An endless track is needed for each side of a 47 kg outdoor chassis, 1,000 a year, to grip snow, wet grass and grit from −20 to +40 °C. It runs round two wheels whose axles are nominally 268 mm apart and adjust from 264 to 276 mm; each wheel has a rim 24 mm wide at 101.5 mm radius, and 11 pegs 12 mm thick at 95 mm radius that reach 24 mm to each side of the track's middle. The pair of tracks may press on the ground with at most 10 kPa over their flat runs, each pulls 190 N and is pushed sideways with 185 N at a wheel, and the frame stands 67 mm inboard of the track's middle.

A 7 mm belt puts its pitch line 3.5 mm above the rim, at a radius of 105 mm, so 11 pegs match a 60 mm pitch. Twenty pitches make a 1,200 mm loop, about 4 mm more than a taut track needs at nominal spacing.

At 118 mm wide, two tracks press with 461 / (2 × 118 × 268) = 7.3 kPa, and clear the frame by 8 mm.

Each pitch has two lugs 19 mm high inside. They guide the rim with 1.15 mm a side, and their 27° flanks and rounded tips let the pegs come in. Outside is a 13 mm high chevron bar, drafted 12° for the mould.

The track is natural rubber, cured on an oval core. Rooms in the belt hold a cord ply on the pitch line, which carries the pull, and a fabric ply to each side of it. Rubber covers their edges by 5 mm, except at one 0.4 mm bleeder thread in each. Bending round a wheel strains the belt's skin by 3.3 %.

CAD program (build123d, mm):

```python
"""Track. The track is cured on an oval core, in the shape in which it lies on its wheels, and not on a round drum"""

import math
from build123d import *

TRACK_W = 118
PITCH = 60
LINKS = 20
PEGS = 11
AXLE_SPACING = 268
ARCH = 18  # degrees at which the slack upper run leaves the wheels
FIRST_LINK = -23  # along the pitch line, from the crown of the arch toward the front
BELT_T = 7
PLY_W, PLY_T = 108, 1.2  # aramid cord ply, with 5 of rubber over each edge
FABRIC_T, FABRIC_AT = 0.5, 2  # a fabric ply over the cord and one under it
BLEEDER = 0.4  # under a bar, one thread leads each ply's trapped air out of the mould, and stays in, cut flush
TREAD_H = 13
TREAD_DRAFT = 12
RECESS_DEPTH = 2
BAR_MIDDLE = 9  # the bar stands square to the belt so far ahead of its ends
BAR = [(0, 13.5), (8, 13.5), (19, 8), (27, 6), (29, 1.5), (55, -5.5), (55, 5), (40, 7.5), (38, 11), (25, 12), (23, 15.5), (7, 26), (0, 26)]
BAR_END_RECESS = [(31.5, 3.5), (52.5, -2), (52.5, 2.5), (31.5, 7)]
BAR_NOSE_RECESS = [(0, 16), (8.5, 16), (16.5, 12.5), (18, 15.5), (6, 23), (0, 23)]
BLOCK = [(0, -7), (5, -7), (10, -10), (13, -7), (13, -2), (6, 4), (0, 4)]
BLOCK_RECESS = [(0, -4.5), (5.5, -4.5), (9.5, -6.5), (10.5, -3), (5, 1.5), (0, 1.5)]
FINE_RIBS, FINE_FIRST, FINE_STEP = 11, 11, 4.3
FINE_ROOT, FINE_TOP, FINE_H = 4, 1.4, 1
FINE_FROM, FINE_TO = 14, 57
LUG_H = 19
LUG_FROM, LUG_TO, LUG_ROOT = 13, 58, 25  # across, and its length along the belt
LUG_TIP_FROM, LUG_TIP_TO, LUG_TIP = 16, 29, 5  # the flanks lean 27 degrees, along the path on which a peg comes in
LUG_TIP_R = 2.5
SUNK = 1  # lugs and ribs start inside the belt, which curves away under them
PITCH_R = PEGS * PITCH / (2 * math.pi)
ARCH_R = AXLE_SPACING / 2 / math.sin(math.radians(ARCH)) + PITCH_R
ARCH_END = ARCH_R * math.radians(ARCH)
WRAP_END = ARCH_END + PITCH_R * math.radians(180 - ARCH)
LOOP = 2 * WRAP_END + AXLE_SPACING
LINK_AT = [FIRST_LINK + k * LOOP / LINKS for k in range(LINKS)]


def station(s):
    """The plane on the pitch line, s from the crown: x across, y the way the track runs, z outward."""
    s = (s + LOOP / 2) % LOOP - LOOP / 2
    way, run = math.copysign(1, s), abs(s)
    if run < ARCH_END:
        turn = run / ARCH_R
        ahead, up = ARCH_R * math.sin(turn), ARCH_R * math.cos(turn) - (ARCH_R - PITCH_R) * math.cos(math.radians(ARCH))
    elif run < WRAP_END:
        turn = math.radians(ARCH) + (run - ARCH_END) / PITCH_R
        ahead, up = AXLE_SPACING / 2 + PITCH_R * math.sin(turn), PITCH_R * math.cos(turn)
    else:
        turn = math.pi
        ahead, up = LOOP / 2 - run, -PITCH_R
    return Plane((0, -way * ahead, up), x_dir=(-1, 0, 0), z_dir=(0, -way * math.sin(turn), math.cos(turn)))


def side_view(s, height):
    """(y, z) of a point of the track."""
    point = station(s).offset(height).origin
    return point.Y, point.Z


def loop_area(height):
    """All that lies inside the line at that height over the pitch line."""
    wrap = (ARCH_END, (ARCH_END + WRAP_END) / 2, WRAP_END)
    with BuildSketch() as area:
        with BuildLine():
            ThreePointArc(*(side_view(s, height) for s in (-ARCH_END, 0, ARCH_END)))
            ThreePointArc(*(side_view(s, height) for s in wrap))
            ThreePointArc(*(side_view(-s, height) for s in wrap))
            Line(side_view(WRAP_END, height), side_view(-WRAP_END, height))
        make_face()
    return area.sketch


def band(thickness, width, height=0):
    """An endless strip, so high over the pitch line."""
    outside, inside = loop_area(height + thickness / 2), loop_area(height - thickness / 2)
    with BuildPart() as strip:
        with BuildSketch(Plane.YZ):
            add(outside)
            add(inside, mode=Mode.SUBTRACT)
        extrude(amount=width / 2, both=True)
    return strip.part


def both_halves(half):
    """The whole outline from its half, which starts and ends on the middle."""
    return half[1:-1] + [(-x, y) for x, y in half[-2:0:-1]]


def tread(outline, *recesses):
    """A bar or block of the tread, drafted from its recessed top down into the belt."""
    top = Plane.XY.offset(BELT_T / 2 + TREAD_H)
    with BuildPart() as bar:
        with BuildSketch(top):
            Polygon(*outline, align=None)
        extrude(amount=PLY_T - top.origin.Z)
        draft(bar.faces().filter_by(Axis.Z, reverse=True), top, TREAD_DRAFT)
        for recess in recesses:
            with BuildSketch(top):
                Polygon(*recess, align=None)
                mirror(about=Plane.YZ)
            extrude(amount=-RECESS_DEPTH, taper=TREAD_DRAFT, mode=Mode.SUBTRACT)
    return bar.part


def drive_lugs():
    """One pitch of drive lugs: two wedges that guide the wheel's rim between them."""
    with BuildPart() as lugs:
        with BuildSketch(Plane.XY.offset(SUNK - BELT_T / 2)):
            with Locations((LUG_FROM, 0)):
                Rectangle(LUG_TO - LUG_FROM, LUG_ROOT, align=(Align.MIN, Align.CENTER))
        with BuildSketch(Plane.XY.offset(-BELT_T / 2 - LUG_H)):
            with Locations((LUG_TIP_FROM, 0)):
                Rectangle(LUG_TIP_TO - LUG_TIP_FROM, LUG_TIP, align=(Align.MIN, Align.CENTER))
        loft(ruled=True)
        fillet(lugs.edges().group_by(Axis.Z)[0].filter_by(Axis.X), LUG_TIP_R)
        mirror(about=Plane.YZ)
    return lugs.part


def fine_ribs():
    """The fine cross ribs between the bars, in two bands."""
    root, crest = BELT_T / 2 - SUNK, BELT_T / 2 + FINE_H
    with BuildPart() as ribs:
        with BuildSketch(Plane.ZY.offset(-FINE_FROM)):
            Polygon((root, FINE_ROOT / 2), (crest, FINE_TOP / 2), (crest, -FINE_TOP / 2), (root, -FINE_ROOT / 2), align=None)
        extrude(amount=FINE_FROM - FINE_TO)
        mirror(about=Plane.YZ)
    return ribs.part


def ply(thickness, height, link):
    """A ply, with its bleeder thread at that link."""
    strip = band(thickness, PLY_W, height)
    with BuildPart() as layer:
        add(strip)
        with Locations(station(LINK_AT[link]).offset(height)):
            Box(TRACK_W / 2, BLEEDER, BLEEDER, align=(Align.MAX, Align.CENTER, Align.CENTER))
    return layer.part


def make_inner_fabric():
    return ply(FABRIC_T, -FABRIC_AT, -1)


def make_cord_ply():
    return ply(PLY_T, 0, 0)


def make_outer_fabric():
    return ply(FABRIC_T, FABRIC_AT, 1)


belt, lugs, ribs = band(BELT_T, TRACK_W), drive_lugs(), fine_ribs()
bar, block = tread(both_halves(BAR), BAR_END_RECESS, BAR_NOSE_RECESS), tread(both_halves(BLOCK), BLOCK_RECESS)
plies = [make_inner_fabric(), make_cord_ply(), make_outer_fabric()]
with BuildPart() as track:
    add(belt)
    with Locations(*(station(s + BAR_MIDDLE).location * Pos(0, -BAR_MIDDLE, 0) for s in LINK_AT)):
        add(bar)
    with Locations(*(station(s) for s in LINK_AT)):
        add([block, lugs])
    add(plies, mode=Mode.SUBTRACT)
    with Locations(*(station(s + FINE_FIRST + k * FINE_STEP) for s in LINK_AT for k in range(FINE_RIBS))):
        add(ribs)

result = track.part
```
